In each 10 kV bushing of a transformer a conductor runs from the oil to the open air and also pulls the bushing's pieces together.

Heights count from the top of the tank's cover.

- Cable terminal at the top: M12. Current 14.4 A.
- It passes bores of 12.4 mm in a support disc, 14 mm in the porcelain and 13 mm in its cap.
- The disc's underside is at -82 mm. Below it come a 3 mm washer, a 10.8 mm nut, two lead lugs of 2 mm together, a second such nut and a 6 mm thin nut.
- The cap's top is at 215 mm. Nuts, washers and a tag above it reach 244.3 mm, and the cable's lug and nut follow.
- A 4 mm cross pin at -77 mm lies in the disc's slot and stops rotation.
- Tightening: 12 N·m on the nut above the cap, or 5 kN of pull.
- Hot oil below, weather above.
- 1,800 a year.

Current hardly matters here: 14.4 A through the thread's 84 mm² is 0.17 A/mm². I can therefore use free-cutting brass C360 instead of copper, which threads less cleanly. Tin keeps the contact faces sound in oil and in the open.

The stem is a 12 mm rod, 390 mm long, from -124 to 266 mm. The lower nuts end at -114.6 mm, which leaves 9 mm of rod beyond them. At the top 21.7 mm stays free for the cable's lug and nut.

M12 threads are cut only where nuts run. The lower one is 41 mm long. The upper one is 56 mm and starts 5 mm below the cap's top, so the nut can follow the cap down as it is tightened.

The 4 mm cross hole lies 47 mm from the foot, in plain rod just above the thread. It is the weakest section, with about 66 mm² left: 5,000/66 = 76 MPa, which even soft brass stands.

The model, in CadQuery:

```python
"""HV stem, standing on its foot: z = 0 is 124 mm below the cover's top. Its head is a stud M12 for the cable's lug."""

import cadquery as cq

HV_STEM = 12
HV_STEM_TOP = 266
HV_TAIL = 70
HV_DISC_T = 12
HV_STEM_TAIL = 124
HV_KEY = (4, 26)
KEY_RISE = 5
HV_KEY_Z = KEY_RISE - HV_TAIL - HV_DISC_T
COARSE = {4: 0.7, 5: 0.8, 6: 1, 12: 1.75}
RELIEF_DEPTH = 0.8


def rod(diameter, length, edge=0.5):
    piece = cq.Workplane("XY").circle(diameter / 2).extrude(length)
    if edge:
        piece = piece.edges("%CIRCLE").chamfer(edge)
    return piece


d = HV_STEM
pitch = COARSE[HV_STEM]
length = HV_STEM_TAIL + HV_STEM_TOP
key_d = HV_KEY[0]
key_z = HV_STEM_TAIL + HV_KEY_Z

key_hole = (
    cq.Workplane("XZ")
    .center(0, key_z)
    .circle(key_d / 2)
    .extrude(d, both=True)
)

result = rod(d, length, RELIEF_DEPTH * pitch).cut(key_hole)
```
